Between the steering knuckle and the front hub goes the brake caliper's mount. There are two in a vehicle, 400 a year.

Datum: the spindle's axis and the knuckle's outer end face, which is 44 mm wide and about 100 mm high. The mount is welded to that face. The 30 mm spindle passes through. The hub's spacer, 39 mm across and chamfered at its end to a ring of 31.2 to 38 mm, is clamped against the mount 10 mm out from the datum with about 37 kN. The hub turns 1.5 mm beyond that, and the brake disc's near face is 25 mm from the datum.

The caliper's two M10 bolts come from the knuckle's side, 70 mm behind the axis and 52 mm above and below it. Its ears rest on the plane of the datum.

Braking drags the caliper with 3.2 kN, 100 mm from the axis and 30 mm out from the datum. Water and brake dust are constant.

Knuckle and spacer leave exactly 10 mm, so the question is whether 10 mm carries the brake. The caliper's bolts then find 10 mm of M10 thread in the plate itself, with no nuts near the disc.

The middle is a 72 mm disc with a 30.5 mm bore, which clears the spindle. Between its chamfers the spacer presses on 370 mm² round it, so 37 kN gives 100 MPa.

Two ears taper from the middle to a 12 mm radius round each thread. Each takes about 1.9 kN in the plate's plane, or 29 MPa where it leaves the disc. The brake's drag acts 25 mm outside the plate's middle, which bends each ear sideways with about 40 N m, a further 53 MPa. S355 has ample margin for both.

The ears stay 15 mm clear of the brake disc. The outline and bore are laser-cut from flat plate; the two holes are drilled and tapped in a jig.

The part in CadQuery (millimetres):

```python
"""Knuckle plate."""

import math
import cadquery as cq

THICK = 10
DAC3060 = (30, 60, 37)
CALIPER_EARS = [(70, 52), (70, -52)]


def polar(r, degrees):
    return r * math.cos(math.radians(degrees)), r * math.sin(math.radians(degrees))


def arm(x, y, hub_radius, ear_radius):
    """An arm tangent to the hub circle and rounded about the ear at (x, y)."""
    heading = math.degrees(math.atan2(y, x))
    spread = math.degrees(math.acos((hub_radius - ear_radius) / math.hypot(x, y)))

    def on_ear(degrees):
        dx, dy = polar(ear_radius, degrees)
        return x + dx, y + dy

    return (
        cq.Workplane("XY")
        .moveTo(*polar(hub_radius, heading - spread))
        .lineTo(*on_ear(heading - spread))
        .threePointArc(on_ear(heading), on_ear(heading + spread))
        .lineTo(*polar(hub_radius, heading + spread))
        .close()
        .extrude(THICK)
    )


outside = 72
bore = DAC3060[0] + 0.5

plate = cq.Workplane("XY").circle(outside / 2).extrude(THICK)
for ear in CALIPER_EARS:
    plate = plate.union(arm(*ear, 30, 12))

plate = plate.faces(">Z").workplane(origin=(0, 0, THICK)).hole(bore)
plate = plate.faces(">Z").workplane(origin=(0, 0, THICK)).pushPoints(CALIPER_EARS).hole(10)

result = plate
```
